We need the piece that carries a small robot arm on its base and turns it through 180 degrees. Take z = 0 at the tops of five rollers, 6 mm wide, on a radius of 36 mm. It must rest on all five, however the mouldings fall out.

A servo's output stands up the middle: a 24-tooth spline, 5.8 mm across, that ends at z = 0, with its collar at z = -3.4 and an M2.5 thread for a screw from above.

On top sits the arm's 1.5 mm foot plate, with an 8 mm bore on the axis and four M2 screws on a 16.7 mm circle. Their nuts and a steel ring hang below, inside a 22.4 mm opening in the base's deck, which lies at z = -1. The base is 94 mm across.

Arm and load weigh 10 N and tip it with up to 2.5 N m at full stretch; the servo turns it with up to 0.59 N m. Indoor use, 2,000 a year.

Disc, hub, spline socket and pilot are one ABS moulding, parted at the underside so that the core forms the hub and its teeth.

The disc is 93 mm across and 3.5 mm thick, and flat below where the rollers run. Its only screw holes are therefore the foot plate's four and the one on the axis: four more of 2.3 mm on a radius of 33 mm would reach 1.15 mm into the rollers' track, and no screw needs them. The socket ends 0.2 mm above the end of the spline. Tightening the screw therefore dishes the disc, and the base's deck from which the servo hangs, by that much between them and seats the disc on all five rollers. The same screw holds it down against tipping: 2.5 N m over the 29 mm to the line between two rollers, less the weight's share, is about 75 N. A 1.5 mm floor carries its head.

The hub is 10 mm across at its root, which leaves 2.1 mm round the spline, and it stops 0.3 mm above the collar once drawn down. The screw head sinks into a 7.8 mm pilot, 1.3 mm high, which centres the foot plate without standing above it.

The model, in FreeCAD:

```python
"""Turntable. Its underside lies on z = 0."""

import math
import FreeCAD as App
import Part
from FreeCAD import Vector

PATTERN_BORE, PATTERN_HOLE, PATTERN_PCD = 8, 2.3, 16.7
PILOT_D = PATTERN_BORE - 0.2  # of what is centred in the pattern's bore
LEAD_IN = 0.4  # chamfer of sockets, pilots and guides
COLLAR, SPLINE_D, TEETH, SPLINE, SCREW = 9.6, 5.8, 24, 13, 2.5  # standard servo
SPLINE_DEPTH, SPLINE_PLAY = 0.25, 0.02  # a moulded socket is a light push on its spline, as a horn is
DRUM_H = 44
TABLE_R, TABLE_T, TABLE_GAP = 46.5, 3.5, 1
TABLE_PILOT_L = 1.3  # the pilot centres the arm's foot plate
TABLE_UNDER = DRUM_H + TABLE_GAP
BASE_LUG_Z = 32
TABLE_DRAW = 0.2  # the spline screw dishes turntable and deck by this between them, so that the turntable bears on all rollers, with about 15 N, however the mouldings fall out
HUB_GAP = 0.3  # between a servo's collar and what sits on its spline
HUB_WALL = 1.6
HUB_FLOOR = 1.5
SPLINE_SEAT_D = 5.4
DRAFT = 0.6


def polar(r, angle):
    return r * math.cos(math.radians(angle)), r * math.sin(math.radians(angle))


def slope(height):
    """How far a moulded wall leans in over that height."""
    return height * math.tan(math.radians(DRAFT))


def spline_section(play=0.0):
    """The servo's output spline: Hitec 24 teeth on 5.8."""
    tip, step = SPLINE_D / 2 + play, 180 / TEETH
    points = [Vector(*polar(tip - SPLINE_DEPTH * (k % 2), k * step), 0) for k in range(2 * TEETH)]
    return Part.Face(Part.makePolygon(points + points[:1]))


def spline_socket():
    """What a hub leaves free for the spline, with a lead-in at the mouth; in the servo's coordinates."""
    mouth, tip = COLLAR + HUB_GAP, SPLINE_D / 2
    teeth = spline_section(SPLINE_PLAY).translated(Vector(0, 0, mouth))
    socket = teeth.extrude(Vector(0, 0, SPLINE - mouth))
    lead_in = Part.makeCone(tip + LEAD_IN, tip - LEAD_IN, 2 * LEAD_IN, Vector(0, 0, mouth))
    return socket.fuse(lead_in).removeSplitter()


lug_z, pilot_top = BASE_LUG_Z + TABLE_DRAW - TABLE_UNDER, TABLE_T + TABLE_PILOT_L
seat_depth = pilot_top - lug_z - SPLINE - HUB_FLOOR
socket = spline_socket().translated(Vector(0, 0, lug_z))

table = Part.makeCone(TABLE_R, TABLE_R - 2 * slope(TABLE_T), TABLE_T)
table = table.makeFillet(0.6, [e for e in table.Edges if abs(e.CenterOfMass.z - TABLE_T) < 1e-4])

pilot = Part.makeCylinder(PILOT_D / 2, pilot_top)
pilot = pilot.makeChamfer(LEAD_IN, [e for e in pilot.Edges if abs(e.CenterOfMass.z - pilot_top) < 1e-4])

# hub
hub_r = SPLINE_D / 2 + HUB_WALL + 0.5
hub_l = -(lug_z + COLLAR + HUB_GAP)
hub_end_r = hub_r - hub_l * math.tan(math.radians(2 * DRAFT))
hub = Part.makeCone(hub_end_r, hub_r, hub_l, Vector(0, 0, -hub_l))

table = table.multiFuse([pilot, hub]).removeSplitter()
root = min([e for e in table.Edges if abs(e.CenterOfMass.z) < 1e-4], key=lambda e: e.Length)
table = table.makeFillet(0.8, [root])

table = table.cut(socket)
seat = Part.makeCone(SPLINE_SEAT_D / 2, SPLINE_SEAT_D / 2 + 2 * slope(seat_depth), seat_depth, Vector(0, 0, pilot_top - seat_depth))
table = table.cut(seat)
table = table.cut(Part.makeCylinder(SCREW / 2 + 0.1, pilot_top - lug_z, Vector(0, 0, lug_z)))
for k in range(4):  # none further out, where the rollers run
    x, y = polar(PATTERN_PCD / 2, k * 90)
    table = table.cut(Part.makeCylinder(PATTERN_HOLE / 2, pilot_top - lug_z, Vector(x, y, lug_z)))

result = table
Part.show(result)
```
